Two infrared line sensor boards hang under the flat belly of a teaching robot, and this part sets their height and keeps them parallel. Each board is 10.5 mm wide and 1.6 mm thick, runs fore and aft, and is held by one M3 screw driven up into the belly; the screws are 9.8 mm either side of the mid-plane, and the boards' upper faces must lie 5.8 mm below the belly. Castors leave about 45 mm of free width, the only loads are the screws' clamping and a finger turning the trimmers, and 200 are needed a year for indoor use.

One screw per board fixes its height but lets it swing, so the part has to stop the turning. It is a single block, 34.1 mm wide and 10 mm long, with a groove for each board. The grooves are 11.1 mm wide, 0.3 mm of play on each side, and as deep as the board is thick.

Above each groove 5.8 mm of plastic sets the height, with a 3.4 mm hole for the screw. Joining both spacers in one piece keeps the boards parallel to each other, and two screws keep the block itself from turning.

It is printed in PETG on the face that meets the belly. That face comes out flat and the grooves open upward, so no support is needed. A 60 % fill keeps the plastic from giving way under the screws.

The part in CadQuery (millimetres):

```python
"""Sensor bridge. Spaces both line modules from the belly, which is z = 0, and keeps them parallel"""

import cadquery as cq

SIDES = (1, -1)  # left, right
PLAY = 0.3  # between a board and its groove, each side
PCB = 1.6
M3_CLEAR = 3.4
WALL = 2
LINE_X = 9.8
LINE_Z = -5.8
LINE_WIDE = 10.5

lines = [(side * LINE_X, 0) for side in SIDES]

grooves = (
    cq.Workplane("XY", origin=(0, 0, LINE_Z))
    .pushPoints(lines)
    .rect(LINE_WIDE + 2 * PLAY, 10)
    .extrude(-PCB)
)

bridge = (
    cq.Workplane("XY")
    .rect(2 * (LINE_X + LINE_WIDE / 2 + WALL), 10)
    .extrude(-(PCB - LINE_Z))
    .edges("|Z")
    .fillet(1)
    .cut(grooves)
    .faces(">Z")
    .workplane(origin=(0, 0, 0))
    .pushPoints(lines)
    .hole(M3_CLEAR)
)

result = bridge
```
